Six of these run inside the rubber tracks of each mower, 3,000 a year.

- Running diameter: 150 mm, which the track's path fixes.
- The track has two rows of guide teeth, 34 mm apart at their roots; the wheel runs between them.
- Axle: fixed, 20 mm, with a collar 25 mm in diameter and 20 mm wide at the wheel's middle. A sealed 6004 bearing (20 × 42 × 12) sits against each side of the collar.
- The supports on either side are 92 mm apart.
- Load: up to 1,450 N radially, with side thrust on cross slopes; about 105 rpm.
- Mud, grit and water, with no maintenance between bearing changes.

Three thousand a year pay for a pattern but not for a die, and the shape is a plain solid of revolution. So the wheel is sand cast in ductile iron, which stands knocks from stones. Rim, hub faces and bearing seats are then turned.

The rim is 30 mm wide, which leaves 2 mm to each row of guide teeth. It is 8 mm thick at its edges and 9 at the web; that taper and the hub's are the casting's draft. One flat 8 mm web joins rim and hub, with 4 mm fillets.

The collar puts the bearings' outer faces 44 mm apart, so the hub is 44 wide. The outer rings turn with the wheel and need a tight fit, so the seats are 41.985 mm. Between them the bore is 36 mm: a 3 mm shoulder for each ring, and room round the collar.

The part in CadQuery (millimetres):

```python
"""Wheel."""

import cadquery as cq

WHEEL_R, RIM_W, RIM_T, WEB_T, HUB_R, HUB_W = 75, 30, 8, 8, 28, 44
BEARING_D = 42
BEARING_W = 12
SEAT_D = BEARING_D - 0.015  # N7, for a turning outer ring


def outline(*points):
    """A polygon; a point's third number rounds that corner."""
    corners = [p[:2] for p in points]
    sketch = cq.Sketch().polygon([*corners, corners[0]])
    for p in points:
        if len(p) > 2:
            corner = cq.selectors.NearestToPointSelector((p[0], p[1], 0))
            sketch = sketch.reset().vertices(corner).fillet(p[2])
    return sketch.reset()


def spun(*points):
    """Revolves a profile of (r, z) about the z axis."""
    return cq.Workplane("XZ").placeSketch(outline(*points)).revolve(360, (0, 0, 0), (0, 1, 0))


def wheel_profile(tread, bore):
    """Hub, flat web and rim, with the draft of the casting."""
    half = [
        (HUB_R - (face - WEB_T / 2) / 18, face),
        (HUB_R, WEB_T / 2, 4),
        (WHEEL_R - RIM_T - 1, WEB_T / 2, 4),
        (WHEEL_R - RIM_T, RIM_W / 2, 1.5),
    ]
    upper = [*bore, *half, *tread]
    return upper + [(p[0], -p[1], *p[2:]) for p in upper[::-1]]


seat, face = HUB_W / 2 - BEARING_W, HUB_W / 2
bore = [(BEARING_D / 2 - 3, seat), (SEAT_D / 2, seat), (SEAT_D / 2, face - 0.5), (SEAT_D / 2 + 0.5, face)]

result = spun(*wheel_profile([(WHEEL_R, RIM_W / 2)], bore))
```
